- Inside the right end of a sheet-steel beam, this part backs up two latch springs and stops the latch slide when the latches are out.
- Datum: x = 0 is the plane where the slide stops, x outward; y = 0 is the back of the beam's face, y rearward; z is up from the beam's lower edge.
- The face has two 9 mm holes at x 22, z 21 and 115.
- Two 12 mm latch stems slide through along x, at y 37, z 46 and 109.
- A spring, 15.6 mm outside, surrounds each stem. It needs 48 mm up to the pin's shoulder at x 51, and presses inward with 10 N, or 29 N when drawn.
- Room: x up to 54, y up to 49, z 9 to 137.
- Indoors, greased; 1,000 a year.

Both jobs, backing the springs and stopping the slide, need one wall across the stems, and the screws need a foot against the face. A 3 mm S235 angle, laser cut and bent once, gives both. Its thickness leaves 51 - 3 = 48 mm for the springs.

The wall reaches 48 mm back, past the stems, which run in 12.3 mm holes. With both springs drawn, 58 N acts 34 mm from the foot. Over a section 114 mm high and 3 mm thick that is only about 12 MPa, so no rib is needed.

The foot is 36 mm long, which gives an M8 flange nut a flat seat clear of the bend. The height of 114 mm leaves 10 mm beyond each screw's centre. The screw holes are 9 mm, so the seat can be shifted a little before tightening.

CAD program (OpenSCAD, mm):

```openscad
// Right spring seat. Here y = 0 is the front of the beam's 3 mm face, so each y is 3 more than in the brief.

$fn = 96;

SHEET = 3;
CUT_PLAY = 0.3;
CLEAR_8 = 9;  // ISO 273 clearance hole
BEAM_L = 1250;
PIN_OUT = 25;
PIN_Y = 40;
PIN_ZS = [46, 109];
PIN_L = 85;
STEM_D = 12;
SEAT_SCREW_X = 587;
SEAT_SCREW_ZS = [21, 115];
SEAT_X = BEAM_L / 2 + PIN_OUT - PIN_L;
SEAT_L = 36;
SEAT_BACK = 51;
SEAT_ZS = [11, 125];
eps = 0.01;

function arc(c, r, from, to, n = 24) =
    [for (i = [0 : n]) let (a = from + (to - from) * i / n) c + r * [cos(a), sin(a)]];

// The section of bent sheet: a leg along x, at y = t, and a leg up along y, at x = 0.
module folded(t, length, back, radius) {
    c = [t + radius, 2 * t + radius];  // centre of the bend
    polygon(concat(
        [[length, t], [length, 2 * t]],
        arc(c, radius, 270, 180),
        [[t, back], [0, back]],
        arc(c, radius + t, 180, 270)
    ));
}

module seat() {
    difference() {
        translate([0, 0, SEAT_ZS[0]])
            linear_extrude(SEAT_ZS[1] - SEAT_ZS[0])
                folded(SHEET, SEAT_L, SEAT_BACK, radius = SHEET);

        for (z = SEAT_SCREW_ZS)
            translate([SEAT_SCREW_X - SEAT_X, SHEET - eps, z])
                rotate([-90, 0, 0])
                    cylinder(d = CLEAR_8, h = SHEET + 2 * eps);

        for (z = PIN_ZS)
            translate([-eps, PIN_Y, z])
                rotate([0, 90, 0])
                    cylinder(d = STEM_D + CUT_PLAY, h = SHEET + 2 * eps);
    }
}

seat();
```
